Under a grinder's work spindle, this part makes the short stroke that relieves a tool's edges: -3 to +2.5 mm along x. Sizes in mm from the rollers' plane.

- Two crossed-roller ways, 100 long and 15 high: outer rails with backs at y ±46, tapped M6 at x ±25, 6 in from the back. Their preload must be adjustable.
- Slide base: plate top at -8.5; central rib, y ±16, up to 14.5.
- A fixed post, 25 across, passes through the centre.
- Swivel seat: sole 104 across at height 40.5. Three M6 screws on a 40 radius, at 30, 150 and 270 degrees from x, reach 11 into this part.
- End plates: against x ±66. Two M5 screws in each reach 8 into this part: at x 66 they lie at y -27, height 21.5, and y 27, height 31.5; at x -66 the signs of y change.

A cam pushes the head at height 124.5, at up to 45 degrees to x on either side, against a return spring of up to 324 N at height 3. For set-up the operator turns slide and base with a 12 bar. Abrasive dust; 60 a year.

The push acts far above the rollers: 324 x (124.5 - 3) = 39,000 N mm, or 39 N m, tries to tip the slide. At 45 degrees the push also has 324 N across the slide, which tries to roll it with 324 x 124.5 = 40,000 N mm, or 40 N m. The two rows of rollers lie 62 apart, so this puts 650 N up on one way and down on the other, which each rail's two M6 screws hold easily. So it is a deep bridge over both ways, with 25 mm of iron above the base's rib.

- **Rails:** each outer rail is drawn up against the roof by two M6 screws. One side wall stands 0.5 mm off its rail, and three M5 screws through it set the preload.
- **Width, 112 mm:** this leaves walls of 10 and 9.5 mm outside the rails, and carries the whole swivel seat.
- **Post hole:** 32 mm, so the post keeps 0.5 mm of clearance at the longest stroke.
- **Underside:** 0.5 mm above the base's plate.
- **Bar hole:** 12 mm, 15 deep, in one side.

Iron is enough, as the rollers run on their own rails. It is milled from continuous-cast bar, with both rail seats cut in one holding to keep them parallel.

CAD program (CadQuery, mm):

```python
"""Relief slide. It runs on preloaded rollers, which the cam can't cock although it pushes at the height of the spindle.

z = 0 lies 62.5 below the rollers' plane.
"""

import math
import cadquery as cq

RELIEF_WAY_Z = 54
RELIEF_TOP = 103
SEAT_TOP = 124
RELIEF_L = 132
RELIEF_W = 112
RELIEF_RIB_W = 32
RELIEF_RIB_TOP = 77
RELIEF_GAP = 0.5
ROLLER_WAY = (100, 30, 15)
WAY_HOLES = (50, 6, 9.5, 5.2)
WAY_YS, WAY_ZS = (RELIEF_RIB_W / 2, RELIEF_RIB_W / 2 + ROLLER_WAY[1]), (RELIEF_WAY_Z + 1, RELIEF_WAY_Z + 1 + ROLLER_WAY[2])
TORQUE_POST_HOLES = (26, 32)


def polar(r, degrees):
    return r * math.cos(math.radians(degrees)), r * math.sin(math.radians(degrees))


def row(count, pitch):
    return [(k - (count - 1) / 2) * pitch for k in range(count)]


END_PLATE_SCREWS = [(-27, 84), (27, 94)]  # M5, (y, z)
END_PLATE_DEPTH = 11
RELIEF_GIB_SCREWS = [(x, sum(WAY_ZS) / 2) for x in row(3, WAY_HOLES[0] / 2)]  # M5, preload the roller ways
OUTER_WAY_Y = WAY_YS[1] - WAY_HOLES[1]
OUTER_WAY_SCREWS = [(x, y) for x in row(2, WAY_HOLES[0]) for y in (-OUTER_WAY_Y, OUTER_WAY_Y)]  # M6
SEAT_SCREWS = [polar(40, a) for a in (30, 150, 270)]  # M6
SEAT_SCREW_END = SEAT_TOP - 7 - 25 - 3
TOMMY_D = 12
RELIEF_CHAMFER = 1.5

# roller ways, with the rib's channel above them
rib_y = sum(WAY_YS) / 2
channels = (
    cq.Workplane("YZ")
    .polyline([
        (-WAY_YS[1], RELIEF_WAY_Z),
        (WAY_YS[1] + RELIEF_GAP, RELIEF_WAY_Z),
        (WAY_YS[1] + RELIEF_GAP, WAY_ZS[1]),
        (rib_y, WAY_ZS[1]),
        (rib_y, RELIEF_RIB_TOP + 1),
        (-rib_y, RELIEF_RIB_TOP + 1),
        (-rib_y, WAY_ZS[1]),
        (-WAY_YS[1], WAY_ZS[1]),
    ])
    .close()
    .extrude(RELIEF_L, both=True)
)

slide = (
    cq.Workplane("XY", origin=(0, 0, RELIEF_WAY_Z + RELIEF_GAP))
    .rect(RELIEF_L, RELIEF_W)
    .extrude(RELIEF_TOP - RELIEF_WAY_Z - RELIEF_GAP)
    .edges("|X and >Z")
    .chamfer(RELIEF_CHAMFER)
    .cut(channels)
)

# holes from the top
slide = (
    slide.faces(">Z")
    .workplane(origin=(0, 0, 0))
    .hole(TORQUE_POST_HOLES[1])
    .pushPoints(OUTER_WAY_SCREWS)
    .cboreHole(6.6, 11, 7)
    .pushPoints(SEAT_SCREWS)
    .circle(6 / 2)
    .cutBlind(SEAT_SCREW_END - RELIEF_TOP)
)

# for a tommy bar
tommy = cq.Workplane("XZ", origin=(0, -RELIEF_W / 2, 0)).center(50, 79).circle(TOMMY_D / 2).extrude(-15)

gib_holes = (
    cq.Workplane("XZ", origin=(0, WAY_YS[1], 0))
    .pushPoints(RELIEF_GIB_SCREWS)
    .circle(5 / 2)
    .extrude(-16)
)

end_holes = (
    cq.Workplane("YZ", origin=(RELIEF_L / 2, 0, 0))
    .pushPoints(END_PLATE_SCREWS)
    .circle(5 / 2)
    .extrude(-END_PLATE_DEPTH)
)

slide = slide.cut(tommy).cut(gib_holes)
for turn in (0, 180):
    slide = slide.cut(end_holes.rotate((0, 0, 0), (0, 0, 1), turn))

result = slide
```
